- Job: the link between shoulder and elbow of a six-axis robot arm that works beside people.
- Datum: the shoulder joint's end face. The elbow joint's face is 295 mm away, on the same axis.
- Each joint ends in a round face 115 mm across, with a spigot 99.96 mm across and 18 long.
- Each spigot has twelve radial M3 threads, 12.25 mm from the face, 30° apart from 15°.
- A 4 mm dowel stands 4 mm out of each face, 53.75 mm off the axis, on opposite sides at the two ends.
- A flat sealing band, 7.5 mm wide, covers each ring of screws. It needs a seat 112 mm across that begins 8.5 mm from the face.
- Four leads of up to 3.6 mm run through.
- Load: 150 N m in bending or in twist.
- The folded forearm passes 88 mm from the axis.
- Knocks and splashes, IP54. 120 a year.

The link must be hollow, stiff and closed, with two accurate sockets. At 120 a year a sand casting in A356 gives all this in one piece, round one core; only sockets and band seats are turned.

The outside is 115 mm at the ends, flush with the joints, and narrows to 93 at the waist. The wall there is 4.5 mm. Its section modulus is 26,400 mm³, so 150 N m gives 6 MPa. Casting and knocks set the wall, not strength.

The sockets are bored 100 mm, 20 deep, which leaves 2 mm beyond the spigot. Their rings are 7.5 mm thick, and 6 under the band, enough to sink the M3 heads below it. A 45° cone leads from each ring to the thinner wall, so the section doesn't jump. In twist each screw carries 150 / 0.05 / 12 = 250 N. The dowel holes are 0.03 mm over size, because the spigot already centres the joint.

CAD program (FreeCAD, mm):

```python
"""Upper arm."""

import FreeCAD as App
import Part
from FreeCAD import Vector

UPPER_ARM = 429
STUB_R, STUB = 57.5, 67
R = 59
RING, BAND, SEAT_D = 8.5, 7.5, 112
SPIGOT_D, SPIGOT = 100, 18
SEAMS, SEAM_DOWEL, SEAM_DOWEL_R = 12, (4, 8), 53.75
SEAM_M = 3
SEAM_SUNK = 0.1
UPPER_TUBE, UPPER_WAIST = UPPER_ARM - 2 * STUB, 46.5
TUBE_WALL = 4.5
PIN_PLAY = 0.03  # at a dowel's loose end: an oversize reamer in a made piece, a diamond pin's smaller head in an H7 hole
CLEAR = {2: 2.4, 2.5: 2.9, 3: 3.4, 4: 4.5, 5: 5.5, 6: 6.6, 10: 11}
X, Y, Z = Vector(1, 0, 0), Vector(0, 1, 0), Vector(0, 0, 1)
HERE, FLIP = App.Placement(), App.Placement(Vector(), App.Rotation(X, 180))


def turned(points, at=HERE):
    """Revolves the closed section through (radius, z) points about the z of at."""
    points = [Vector(r, 0, z) for r, z in points]
    face = Part.Face(Part.makePolygon(points + points[:1]))
    return face.revolve(Vector(), Z, 360).transformed(at.toMatrix())


def polar(r, z, angles, turn):
    return [App.Placement(Vector(), App.Rotation(Z, a)) * App.Placement(Vector(r, 0, z), turn) for a in angles]


def evenly(count, first=0):
    return [first + 360 * k / count for k in range(count)]


def drill(places, d, depth, blind=False, sink=0):
    """Cutters for holes that go down from places. sink: a countersink's diameter."""
    wall = [(sink / 2, 0.5), (sink / 2, 0), (d / 2, (d - sink) / 2)] if sink else [(d / 2, 0.5)]
    point = 0.3 * d if blind else 0
    section = [(0, 0.5), *wall, (d / 2, -depth), (0, -depth - point)]
    return [turned(section, p) for p in places]


def seam_places(r):
    """The radial screws of a seam, at radius r; z = 0 is the seam and the socket lies above it."""
    return polar(r, RING + BAND / 2, evenly(SEAMS, 180 / SEAMS), App.Rotation(Y, 90))


def socket_holes(at):
    """The dowel's hole in a seam's female half, and the screw holes, which the band covers."""
    places = [at * p for p in seam_places(SEAT_D / 2 - SEAM_SUNK)]
    screws = drill(places, CLEAR[SEAM_M], (SEAT_D - SPIGOT_D) / 2 + 0.5, sink=2.24 * SEAM_M)
    # Clocks a seam, and takes its torque with the screws.
    seam_dowel = App.Placement(Vector(0, SEAM_DOWEL_R, 0), App.Rotation())
    dowel = drill([at * seam_dowel * FLIP], SEAM_DOWEL[0] + PIN_PLAY, SEAM_DOWEL[1] / 2 + 0.5, blind=True)
    return screws + dowel


def tube_side(length, waist, wall=0):
    """The section of a waisted link, between its two seams."""
    end, r = RING + BAND + 3, STUB_R - wall
    points = [Vector(x, 0, z) for x, z in
        [(r, end), (r, 0), (0, 0), (0, length), (r, length), (r, length - end)]]
    arc = Part.Arc(points[-1], Vector(waist - wall, 0, length / 2), points[0])
    return Part.Face(Part.Wire(Part.makePolygon(points).Edges + [arc.toShape()]))


def tube_ends(length):
    return [HERE, App.Placement(Vector(0, 0, length), App.Rotation(X, 180))]


def tube_room(length, waist, bore_d):
    """The hollow of a link, which narrows to the socket at each end."""
    room = tube_side(length, waist, TUBE_WALL).revolve(Vector(), Z, 360)
    outer_r, top = SPIGOT_D / 2 + 11, SPIGOT + 12
    for at in tube_ends(length):
        room = room.cut(turned([(outer_r, 0), (outer_r, top), (SPIGOT_D / 2 + 10, top),
            (bore_d / 2, SPIGOT + 2 - (SPIGOT_D - bore_d) / 2), (bore_d / 2, 0)], at))
    room = room.removeSplitter()
    # the rims where the cones meet the waisted wall
    rims = [e for e in room.Edges
        if isinstance(e.Curve, Part.Circle) and e.isClosed() and e.Curve.Radius > bore_d / 2 + 1]
    return room.makeFillet(2.2, rims)


length = UPPER_TUBE
waist = UPPER_WAIST

part = tube_side(length, waist).revolve(Vector(), Z, 360)
part = part.cut(tube_room(length, waist, SPIGOT_D))
for at in tube_ends(length):
    part = part.cut(turned([(0, 0), (SPIGOT_D / 2 + 0.6, 0), (SPIGOT_D / 2, 0.6), (0, 0.6)], at))
    part = part.cut(turned([(SEAT_D / 2, RING), (R, RING), (R, RING + BAND), (SEAT_D / 2, RING + BAND)], at))
    part = part.cut(socket_holes(at))

result = part.removeSplitter()
Part.show(result)
```
